This part closes a drone module's connector block and joins it to the hub. Datum: centre of the block's mouth, Z toward the hub, X along the contacts.

- Block: 28 x 27.4 mm outside, 26.4 x 25.8 mm inside. Side windows at Y = ±6.8 are 3.6 mm wide, their edge at Z = -1.6. Bosses at X, Y = ±9.8 rise to Z = 1.25, for 1.4 x 4 mm screws with 1.15 mm heads. The inner walls at Y = ±12.9 close in by 4.8° with depth. On the one at Y = -12.9, two keys at X = ±6.5, 0.7 mm wide and level with the mouth, stand 2 mm inward; they must stop a plate turned by 180°.
- Hub: its face is at Z = 3.8. Its socket, with 1 mm lead-in, takes a cross 12 x 12 x 3 mm with 3.4 mm bars; pad strips on both bars stand 0.7 mm up from the bottom.
- Four 1.5 mm contact barrels at X = ±1.25 and ±3.75 end at Z = 5.7.
- Two 6 x 2 mm magnets at X = ±9.5 go as near the hub as possible.
- A circuit board, X = ±5.6, has its face at Z = 1.1 and must stay down.

A 90 N pull must not free it. No mould slides; 50,000 a year.

Walls of 0.6 mm and springy catches call for PA6, injection moulded. Notches in the skirt let the mould reach the catches of four hooks, so no slide is needed.

The magnets sit in pockets behind a 0.6 mm front wall. They load from inside, so they cannot fall out while the plate holds. The cross is drafted 1°, and both bars have a recess 10 x 2 mm and 1.1 mm deep, which clears the 0.7 mm pad strips either way round. The barrels end flush with its floor, in 1.7 mm holes.

The hooks hold the plate during assembly. A 30° ramp on each barb bears on its window's edge and draws the seam shut. The screws take the pull, 90 / 4 = 22.5 N each, through 0.8 mm well floors; this is to be tested. Their heads lie 0.6 mm under the face, clear of the hub.

Two ribs reach to 0.1 mm above the circuit board and keep it down. Eight crush ribs centre the plate in the block. The pair at +Y stands at X = ±6.5 and the pair at -Y at X = ±8.5, so a plate turned by 180° lands on the block's keys and does not go in.

The model, in CadQuery:

```python
"""Connector plate."""

import math
import cadquery as cq

FLATS = 77.5
DEPTH_ROOT = 28
DEPTH_TIP = 15
APOTHEM = FLATS / 2
HALF_DEPTH = (DEPTH_ROOT + DEPTH_TIP) / 4
SLOPE = (DEPTH_ROOT - DEPTH_TIP) / 2 / FLATS
WALL = 0.8
BLOCK_W = 28
PLATE_W = 27.8
PLATE_T = 3.8
SEAM_X = APOTHEM - PLATE_T
PLATE_H = 2 * (HALF_DEPTH + SLOPE * SEAM_X)
PLATE_CORNER = (4, 1.5)
PLATE_CORNER_R = 1
PLATE_EDGE_R = 0.4
SEAM_BREAK = 0.25
PLATE_WALL = 0.6  # thin, to bring the magnets near the host's
PLATE_FLOOR = PLATE_T - PLATE_WALL
DRAFT = 1
LEAD_IN = 0.3
ROOT_R = 0.3
CROSS_L = 12  # the host's socket has a 1 mm lead-in for it
CROSS_W = 3.4
CROSS_H = 3
CROSS_R = 0.5
CROSS_EDGE_R = 0.4
CROSS_CORE = (2, 3.4)
CROSS_CORE_AT = 3.5
RECESS = (10, 2)  # in both bars, so that the host's pads enter either way round; the plungers lie sunk in one
RECESS_DEPTH = 1.1
HOOK_AT = 6.8  # four hooks, two on each side
HOOK_W = 3
HOOK_T = 0.7
HOOK_GAP = 1
HOOK_CATCH = 1.6  # from the seam to the edge of the window
HOOK_L = 3.4
BARB = 0.8
BARB_LAND = 0.3
HOOK_PAD = (3, 23, 0.35)  # thickens the wall under each pair of hooks
HOOK_PLAY = 0.1
HOOK_RAMP = 30  # at the barb's root; it bears on the window's edge and draws the seam shut
HOOK_PRELOAD = 0.2  # the ramp keeps the hook bent by so much, and is drawn that far into the edge
HOOK_DROP = 0.15  # the barb's square tip clears the edge by so much, so that it always drops in
HOOK_FACE = BLOCK_W / 2 - WALL - HOOK_PLAY
PILOT_SIDE = 10.3
PILOT_FRONT = 6.5
PILOT_REAR = 8.5
PILOT_W = 1.3
PILOT_L = 1.4
PILOT_LAND = 0.5
PILOT_CRUSH = 0.03
RIB_T = 0.7
KEEPER_Y = (4.9, 6.2)  # two ribs of the plate keep the circuit board down
SCREW_AT = 9.8
SCREW_WAY_D = 1.7
WELL = (3, 1.75, 0.8)  # sinks the head under the plate's face: bore, depth, floor
BOSS_H = PLATE_T - WELL[1] - WELL[2]  # over the seam
MAGNET_D = 6
MAGNET_AT = 9.5
POCKET_DEPTH = 1.2
GLUE_GAP = 0.1
PINS = 4
PIN_PITCH = 2.5
PIN_WAY_D = 1.7
BOARD_ROOM = 2.1  # between the contact board and the plate's floor
BOARD_PLAY = 0.1


def tan(degrees):
    return math.tan(math.radians(degrees))


def turned(points):
    """A body of revolution from its (radius, height) corners."""
    return cq.Workplane("XZ").polyline(points).close().revolve(360, (0, 0, 0), (0, 1, 0))


def edges_at(z, reach):
    """Selects the level edges at a height, within reach of the middle."""
    return cq.selectors.BoxSelector((-reach, -reach, z - 0.1), (reach, reach, z + 0.1), boundingbox=True)


def plate_outline(inset=0):
    """The connector plate seen from the host: a square with its corners cut."""
    x, y, (cut_x, cut_y) = PLATE_W / 2, PLATE_H / 2, PLATE_CORNER
    half = [(x, cut_y - y), (x, y - cut_y), (x - cut_x, y), (cut_x - x, y)]
    points = half + [(-u, -v) for u, v in half]
    outline = cq.Wire.makePolygon([cq.Vector(u, v, 0) for u, v in points], close=True)
    if inset:
        outline = outline.offset2D(-inset, "intersection")[0]
    return cq.Workplane(obj=outline.fillet2D(PLATE_CORNER_R, outline.Vertices())).toPending()


def screw_places():
    return [(x * SCREW_AT, y * SCREW_AT) for x in (1, -1) for y in (1, -1)]


def hook_places():
    return [
        cq.Location(cq.Vector(0, y * HOOK_AT, 0), cq.Vector(0, 0, 1), angle)
        for angle in (0, 180)
        for y in (1, -1)
    ]


def barb_outline():
    """A hook's barb from its tip back to its arm: lead-in, land, square catch and ramp."""
    bears, catch = HOOK_FACE + HOOK_PLAY + HOOK_PRELOAD, -HOOK_CATCH - HOOK_DROP
    ramp = [(bears + HOOK_DROP / tan(HOOK_RAMP), catch), (HOOK_FACE, (bears - HOOK_FACE) * tan(HOOK_RAMP) - HOOK_CATCH)]
    return [(HOOK_FACE - HOOK_PLAY, -HOOK_L), (HOOK_FACE + BARB, catch - BARB_LAND), (HOOK_FACE + BARB, catch), *ramp]


def make_connector_plate():
    """Origin in the middle of the seam, Z toward the host, X along the row of pins."""
    top = PLATE_T + CROSS_H
    plate = plate_outline().extrude(PLATE_T, taper=DRAFT)
    plate = plate.faces(">Z").edges().fillet(PLATE_EDGE_R)
    plate = plate.faces("<Z").edges().chamfer(SEAM_BREAK)

    # The cross that enters the host's socket
    for size in ((CROSS_L, CROSS_W), (CROSS_W, CROSS_L)):
        bar = cq.Sketch().rect(*size).vertices().fillet(CROSS_R)
        plate = plate.union(
            cq.Workplane(origin=(0, 0, PLATE_T)).placeSketch(bar).extrude(CROSS_H, taper=DRAFT)
        )
    plate = plate.faces(">Z").edges().fillet(CROSS_EDGE_R)
    plate = plate.edges(edges_at(PLATE_T, CROSS_L / 2 + ROOT_R)).fillet(ROOT_R)
    recess = (
        cq.Sketch()
        .slot(RECESS[0] - RECESS[1], RECESS[1])
        .slot(RECESS[0] - RECESS[1], RECESS[1], angle=90)
        .push([(RECESS[0] / 4, 0)])
        .rect(RECESS[0] / 2, RECESS[1])
        .reset()
        .clean()
    )
    plate = plate.cut(cq.Workplane(origin=(0, 0, top)).placeSketch(recess).extrude(-RECESS_DEPTH))

    # Hollow, and the cored bar of the cross
    plate = plate.cut(plate_outline(RIB_T).extrude(PLATE_FLOOR, taper=DRAFT))
    plate = plate.edges(edges_at(PLATE_FLOOR, PLATE_W / 2)).fillet(ROOT_R)
    plate = plate.cut(
        cq.Workplane(origin=(0, 0, PLATE_FLOOR))
        .pushPoints([(0, CROSS_CORE_AT), (0, -CROSS_CORE_AT)])
        .rect(*CROSS_CORE)
        .extrude(CROSS_H - RECESS_DEPTH, taper=DRAFT)
    )

    # Pads under the hooks
    plate = plate.union(
        cq.Workplane(origin=(0, 0, PLATE_FLOOR))
        .rarray(2 * (HOOK_FACE + LEAD_IN) - HOOK_PAD[0], 1, 2, 1)
        .rect(HOOK_PAD[0], HOOK_PAD[1])
        .extrude(-HOOK_PAD[2])
    )

    # Pockets for the magnets
    pocket = MAGNET_D / 2 + GLUE_GAP
    tie = PLATE_W / 2 - MAGNET_AT - WALL / 2
    hollow = turned([(0, 0), (pocket + LEAD_IN / 2, 0), (pocket, LEAD_IN), (pocket, POCKET_DEPTH), (0, POCKET_DEPTH)])
    plate = plate.union(
        cq.Workplane(origin=(0, 0, PLATE_FLOOR + ROOT_R))
        .rarray(2 * MAGNET_AT, 1, 2, 1)
        .circle(pocket + PLATE_WALL)
        .extrude(-POCKET_DEPTH - ROOT_R, taper=DRAFT)
    )
    plate = plate.union(
        cq.Workplane(origin=(0, 0, PLATE_FLOOR + ROOT_R))
        .rarray(2 * MAGNET_AT + tie, 1, 2, 1)
        .rect(tie, MAGNET_D / 2)
        .extrude(-POCKET_DEPTH - ROOT_R, taper=DRAFT)
    )
    for side in (1, -1):
        plate = plate.cut(hollow.translate((side * MAGNET_AT, 0, PLATE_FLOOR - POCKET_DEPTH)))

    # Keepers over the contact board's edges
    plate = plate.union(
        cq.Workplane(origin=(0, 0, PLATE_FLOOR))
        .rarray(sum(KEEPER_Y), 1, 2, 1)
        .rect(KEEPER_Y[1] - KEEPER_Y[0], RIB_T)
        .extrude(-(BOARD_ROOM - BOARD_PLAY))
    )

    # Ways for the pins
    floor = cq.Workplane(cq.Plane((0, 0, PLATE_FLOOR), (1, 0, 0), (0, 0, -1)))
    plate = (
        plate.copyWorkplane(floor)
        .rarray(PIN_PITCH, 1, PINS, 1)
        .cskHole(PIN_WAY_D, PIN_WAY_D + 2 * LEAD_IN, 60, depth=CROSS_H)
    )

    # Hooks, each in a notch of the skirt
    root, back = HOOK_FACE - HOOK_PLAY, HOOK_FACE - HOOK_T - 2 * HOOK_PLAY
    notch = cq.Workplane().center(root + WALL, 0).rect(2 * WALL, HOOK_W + 2 * HOOK_GAP).extrude(PLATE_T)
    hook = (
        cq.Workplane("XZ")
        .polyline([
            (back - 2 * ROOT_R, PLATE_FLOOR),
            (back, PLATE_FLOOR - 2 * ROOT_R),
            (HOOK_FACE - HOOK_T, -HOOK_L),
            *barb_outline(),
            (root, PLATE_FLOOR),
        ])
        .close()
        .extrude(HOOK_W / 2, both=True)
    )
    for place in hook_places():
        plate = plate.cut(cq.Workplane(obj=notch.val().moved(place)))
        plate = plate.union(cq.Workplane(obj=hook.val().moved(place)))

    # Pilot ribs
    level, beside = PLATE_H / 2 - WALL, BLOCK_W / 2 - WALL + PILOT_CRUSH  # the block's walls at +Y and -Y close in by themselves
    for angle, edge, at in ((0, level, PILOT_FRONT), (90, beside, PILOT_SIDE), (180, level, PILOT_REAR), (270, beside, PILOT_SIDE)):
        for x in (at, -at):
            rib = (
                cq.Workplane("YZ", origin=(x, 0, 0))
                .polyline([
                    (edge - PILOT_W, PLATE_FLOOR),
                    (edge - PILOT_W + LEAD_IN, -PILOT_L),
                    (edge - LEAD_IN, -PILOT_L),
                    (edge, -PILOT_LAND),
                    (edge, 0),
                    (edge + LEAD_IN, 0),
                    (edge + LEAD_IN, PLATE_FLOOR),
                ])
                .close()
                .extrude(RIB_T / 2, both=True)
            )
            plate = plate.union(rib.rotate((0, 0, 0), (0, 0, 1), angle))

    # Wells for the screws, each tied to the skirt by two ribs
    plate = plate.union(
        cq.Workplane(origin=(0, 0, BOSS_H))
        .pushPoints(screw_places())
        .circle(WELL[0] / 2 + PLATE_WALL)
        .extrude(PLATE_FLOOR - BOSS_H)
    )
    plate = plate.union(
        cq.Workplane(origin=(0, 0, BOSS_H))
        .rarray(beside + LEAD_IN + SCREW_AT, 2 * PILOT_SIDE, 2, 2)
        .rect(beside + LEAD_IN - SCREW_AT, RIB_T)
        .extrude(PLATE_FLOOR - BOSS_H)
    )
    plate = plate.union(
        cq.Workplane(origin=(0, 0, BOSS_H))
        .rarray(2 * PILOT_REAR, level + LEAD_IN + SCREW_AT, 2, 2)
        .rect(RIB_T, level + LEAD_IN - SCREW_AT)
        .extrude(PLATE_FLOOR - BOSS_H)
    )
    radius, depth, hole = WELL[0] / 2, WELL[1], SCREW_WAY_D / 2
    well = turned([(0, 0), (radius + depth * tan(DRAFT), 0), (radius, -depth), (hole, -depth), (hole, BOSS_H - PLATE_T), (0, BOSS_H - PLATE_T)])
    for x, y in screw_places():
        plate = plate.cut(well.translate((x, y, PLATE_T)))
    return plate


result = make_connector_plate()
```
